Cables rise through the middle of a robot's turning waist. Below the waist they must be held still, on the axis, so that they twist evenly over a long free length.

- Datum: flat underside of the gear case, and the waist axis square to it.
- Two M5 threads in that face, 46 mm from the axis and 16 mm apart.
- The bundle is 18 mm thick and comes out of a 35 mm tube on the axis.
- Hold it with a cable tie, centred within 2 mm of the axis, at least 145 mm below the face.
- A closing plate lies 220 mm below the face.
- Side pull at the tie: 50 N, as the waist turns 170° either way.
- Inside a sealed base; 500 a year.

A fixed point far below a flat face, offset from its screws, suits one bent strip. It is laser-cut from 4.76 mm S235, 34 mm wide, folded once and zinc-plated.

The fold is 86°, not square. The tab starts 20 mm from the axis and leans 12 mm toward it over its 170 mm length. At the tie its face is 9.7 mm from the axis, so an 18 mm bundle lying against it is centred within 1 mm. A square fold would leave the bundle 11 mm off. One degree of error in the fold moves the tie by 2.6 mm, which is more than the brief allows. So the tab's outer face at the neck must be held 36.3 ± 1 mm from the line through the screw holes, measured along the foot.

The tie sits about 161 mm below the case, in a neck 14 mm wide and 10 mm long that stops it sliding. The tip ends 41 mm above the closing plate.

A 50 N pull bends the strip at the fold by about 7.6 N m. On a section modulus of 128 mm³ that is 60 MPa, well inside S235. The inner bend radius is 5 mm, about the sheet's thickness.

The part in build123d (millimetres):

```python
"""Waist bracket, drawn upside down: z = 0 lies against the gear case, and +z points down from it.
The origin is midway between the screws, 46 mm from the waist axis, and +x points to that axis."""

import math
from build123d import *

PLATE_T = 4.76
BRACKET_FOOT, BRACKET_BEND, BRACKET_ANGLE = 16, 5, 86  # from the screws to the bend, inner radius
BRACKET_L = {"Waist bracket": 170, "Cable bracket": 112}  # beyond the bend; the second length is another bracket's, and is not used here
Y = Vector(0, 1, 0)
Z = Vector(0, 0, 1)


def side(y):
    return Plane.XZ.offset(-y)


def level(z):
    return Plane.XY.offset(z)


def across(x):
    return Plane.YZ.offset(x)


def place(at, up, x_dir=None):
    return Plane(Vector(at), x_dir=x_dir, z_dir=up).location


def band(circles, inset=0.0):
    """The arcs (start, middle, end, radius) of a taut band that runs anticlockwise round circles; a negative radius is a hollow."""
    circles = [(x, y, r - inset) for x, y, r in circles]
    ways = [math.atan2(b[1] - a[1], b[0] - a[0]) - math.acos((a[2] - b[2]) / math.dist(a[:2], b[:2])) for a, b in zip(circles, circles[1:] + circles[:1])]
    arcs = []
    for (x, y, r), start, end in zip(circles, ways[-1:] + ways, ways):
        turn = (end - start) % math.tau if r > 0 else -((start - end) % math.tau)
        arcs.append((*((x + r * math.cos(start + f * turn), y + r * math.sin(start + f * turn)) for f in (0, 0.5, 1)), r))
    return arcs


def outline(circles, plane=Plane.XY, inset=0.0):
    if len(circles) == 1:
        x, y, r = circles[0]
        return Wire.make_circle(r - inset, Plane(plane.from_local_coords((x, y)), plane.x_dir, plane.z_dir))
    arcs = [[plane.from_local_coords(p) for p in arc[:3]] for arc in band(circles, inset)]
    return Wire([e for a, b in zip(arcs, arcs[1:] + arcs[:1]) for e in (Edge.make_three_point_arc(*a), Edge.make_line(a[2], b[0]))])


def oblong(x0, x1, y0, y1, r):
    return [(x0 + r, y0 + r, r), (x1 - r, y0 + r, r), (x1 - r, y1 - r, r), (x0 + r, y1 - r, r)]


def slab(circles, a, b, inset=0.0, planes=side):
    """An outline extruded from level a to level b."""
    return Solid.extrude(Face(outline(circles, planes(a), inset)), planes(b).origin - planes(a).origin)


def grid(xs, ys, centre=(0, 0)):
    return [(centre[0] + x, centre[1] + y) for x in xs for y in ys]


def pilot(cut):
    """Diameter and full depth of a hole's drill, which may go before a tap or a reamer."""
    if cut.kind == "drill":
        return cut.d, cut.depth + 0.5
    if cut.kind == "tap":
        return round(cut.d - cut.pitch + 0.01, 1), cut.reach or cut.depth + 2.5 * cut.pitch
    return round(cut.d) - (0.2 if cut.d <= 13 else 0.5), cut.depth + 2


def machine(cuts):
    for cut in cuts.values():
        if cut.rim:
            rim = outline(cut.rim, cut.at)
            area = Face(outline(cut.rim, cut.at, -10), [rim]) if cut.kind == "rebate" else Face(rim)
            extrude(area, cut.depth + 1, dir=cut.up, mode=Mode.SUBTRACT, clean=False)
            continue
        r = cut.d / 2
        profile = [(0, 0), *([(r + cut.lead, 0), (r, -cut.lead)] if cut.lead else [(r, 0)]), (r, -cut.depth), (0, -cut.depth)]
        if cut.sink:
            profile[:1] = [(0, cut.sink[1]), (cut.sink[0] / 2, cut.sink[1]), (cut.sink[0] / 2, 0)]
        if cut.blind:
            d, depth = pilot(cut)
            profile[-1:] = [(d / 2, -cut.depth), (d / 2, -depth), (0, -depth - d / 2 * math.tan(math.radians(31 if cut.reach else 20)))]
        tool = Solid.revolve(Face(Wire.make_polygon([(x, 0, z) for x, z in profile])), 360, Axis.Z)
        add([place(p, cut.up) * tool for p in cut.at], mode=Mode.SUBTRACT, clean=False)


def holes(points, d):
    return [[(x, y, d / 2)] for x, y in points]


def flat(thickness, rim, windows=(), cuts={}):
    with BuildPart() as piece:
        extrude(Face(outline(rim), [outline(w) for w in windows]), thickness, dir=Z)
        machine(cuts)
    return piece.part


def bracket_blank(length):
    """A strip with two screws at its origin, and a neck for a cable tie near its end."""
    with BuildPart() as blank:
        add(flat(PLATE_T, oblong(-9, length, -17, 17, 3), holes(grid([0], (-8, 8)), 5.5)))
        add([slab(oblong(length - 23, length - 13, y - 10, y + 10, 3), 0, PLATE_T, planes=level) for y in (-17, 17)], mode=Mode.SUBTRACT)
    return blank.part


name = "Waist bracket"

hinge = Axis((BRACKET_FOOT, 0, PLATE_T + BRACKET_BEND), -Y)
tab, foot = bracket_blank(BRACKET_FOOT + BRACKET_L[name]).split(across(BRACKET_FOOT), Keep.BOTH)
with BuildPart() as bracket:
    add(foot)
    revolve(bracket.faces().sort_by(Axis.X)[-1], hinge, BRACKET_ANGLE)
    add(tab.rotate(hinge, BRACKET_ANGLE))

result = bracket.part
```
